An outrunner motor for a ten-inch propeller needs the piece that joins its spinning flux ring to its shaft and propeller. Heights are in mm from the motor's mounting face: the steel ring has a 34.4 bore and ends at 21, where it is 36.2 across; its 14 magnets, each 22 degrees wide and 1.5 thick, end at 18.5; the fixed winding, 28.7 across, ends at 20.7; the shaft has a 5.52 seat above a 9.5 collar whose face is at 21.3; and the propeller's 18 mm hub rests at 25, clamped by an M5 nut. It passes 0.58 N m at the peak, may turn at 20,000 rpm with an air gap of 0.2, and should let cooling air through; 3,200 a year.

A 0.2 air gap means the ring must run true to the shaft. So I turn the cap from 6061-T6 bar and cut its 34.45 spigot and 5.5 bore in one chucking. Ring and shaft are then pressed on, with 0.05 and 0.02 of interference.

The underside sits at 21.3, on the shaft's collar and 0.6 above the winding. The nut clamps propeller and cap together against that collar.

Six spokes, 2.2 wide, leave large vents between radii of 9.5 and 15.8. At 0.58 N m each spoke carries about 7.6 N sideways, which bends its thinnest part, 1.8 high, to roughly 17 MPa.

The spigot ends in 14 milled fingers, 1 wide and 2 long. They fit the 1.1 gaps between the magnets and space them for bonding. On top, 24 vee grooves, 0.4 deep, bite into the plastic hub, so the propeller does not rely on friction alone.

The part in build123d (millimetres):

```python
"""Bell cap."""

from build123d import *

LEAD_IN = 0.3
STATOR_D = 31
STATOR_H = 10
STATOR_Z = 8.5
AIR_GAP = 0.2
MAGNET_T = 1.5
MAGNETS = 14
FINGER_W, FINGER_L, RING_PRESS = 1, 2, 0.05  # the cap's spigot is pressed into the flux ring, and ends in fingers that space the magnets
RING_BORE = STATOR_D + 2 * (AIR_GAP + MAGNET_T)
BELL_D = 37.5
RING_TOP = 21
RING_TOP_D = 36.2
CAP_UNDER, CAP_RIM, CAP_RIM_D, CAP_TOP, CAP_HUB_D, CAP_RECESS = 21.3, 22.8, 35.2, 25, 17, 32.4
SPOKES, SPOKE_W, SPOKE_TURN, VENT_RADII, VENT_R, RIM_NOTCH = 6, 2.2, 15, (9.5, 15.8), 1.4, 1.4
SERRATIONS, SERRATION_DEPTH, SERRATION_FROM = 24, 0.4, 4.6  # vee grooves in the seat, whose edges bite into the propeller's hub
SHAFT_SEAT = 5.5
BASE = (Align.CENTER, Align.CENTER, Align.MIN)


def outline(points, radius=0):
    """A polygon with rounded corners, as a sketch."""
    if sum(a[0] * b[1] - a[1] * b[0] for a, b in zip(points, [*points[1:], points[0]])) < 0:
        points = points[::-1]
    with BuildSketch() as sketch:
        Polygon(*points, align=None)
        if radius:
            fillet(sketch.vertices(), radius)
    return sketch.sketch


def turned(points):
    """A section (radius, height) to revolve about z."""
    return Plane.XZ * outline(points)


def cap_vents():
    with BuildSketch() as vents:
        Circle(VENT_RADII[1])
        Circle(VENT_RADII[0], mode=Mode.SUBTRACT)
        with PolarLocations(BELL_D / 4, SPOKES, SPOKE_TURN):
            Rectangle(BELL_D / 2, SPOKE_W, mode=Mode.SUBTRACT)
        fillet(vents.vertices(), VENT_R)
    return vents.sketch


CAP_FOOT, SPIGOT_R = STATOR_Z + STATOR_H - FINGER_L, (RING_BORE + RING_PRESS) / 2
CAP_TOP_SIDE = [(CAP_HUB_D / 2, CAP_TOP), (CAP_HUB_D / 2 + 0.8, CAP_TOP - 0.8), (CAP_RIM_D / 2, CAP_RIM), (RING_TOP_D / 2, RING_TOP)]
CAP_SPIGOT = [(SPIGOT_R, RING_TOP), (SPIGOT_R, CAP_FOOT + LEAD_IN), (SPIGOT_R - LEAD_IN, CAP_FOOT)]
CAP_HOLLOW = [(CAP_RECESS / 2, CAP_FOOT), (CAP_RECESS / 2, CAP_UNDER), (SHAFT_SEAT / 2 + LEAD_IN, CAP_UNDER), (SHAFT_SEAT / 2, CAP_UNDER + LEAD_IN)]

with BuildPart() as part:
    revolve(turned([*CAP_TOP_SIDE, *CAP_SPIGOT, *CAP_HOLLOW, (SHAFT_SEAT / 2, CAP_TOP)]), Axis.Z)
    extrude(cap_vents(), CAP_TOP, mode=Mode.SUBTRACT)
    with BuildSketch(Plane.XY.offset(CAP_FOOT)):
        Circle(BELL_D / 2)
        with PolarLocations(SPIGOT_R, MAGNETS):
            Rectangle(4, FINGER_W, mode=Mode.SUBTRACT)
    extrude(amount=FINGER_L, mode=Mode.SUBTRACT)
    vee = Plane.YZ * outline([(0, CAP_TOP - SERRATION_DEPTH), (2 * SERRATION_DEPTH, CAP_TOP + SERRATION_DEPTH), (-2 * SERRATION_DEPTH, CAP_TOP + SERRATION_DEPTH)])
    with BuildPart(mode=Mode.PRIVATE) as groove:
        extrude(vee, VENT_RADII[0] - SERRATION_FROM, dir=(1, 0, 0))
    with PolarLocations(SERRATION_FROM, SERRATIONS):
        add(groove.part, mode=Mode.SUBTRACT)
    with Locations((0, 0, CAP_RIM - RIM_NOTCH)):
        with PolarLocations(RING_TOP_D / 2, SPOKES, SPOKE_TURN):
            Cone(0, 2 * RIM_NOTCH, 2 * RIM_NOTCH, align=BASE, mode=Mode.SUBTRACT)

result = part.part
```
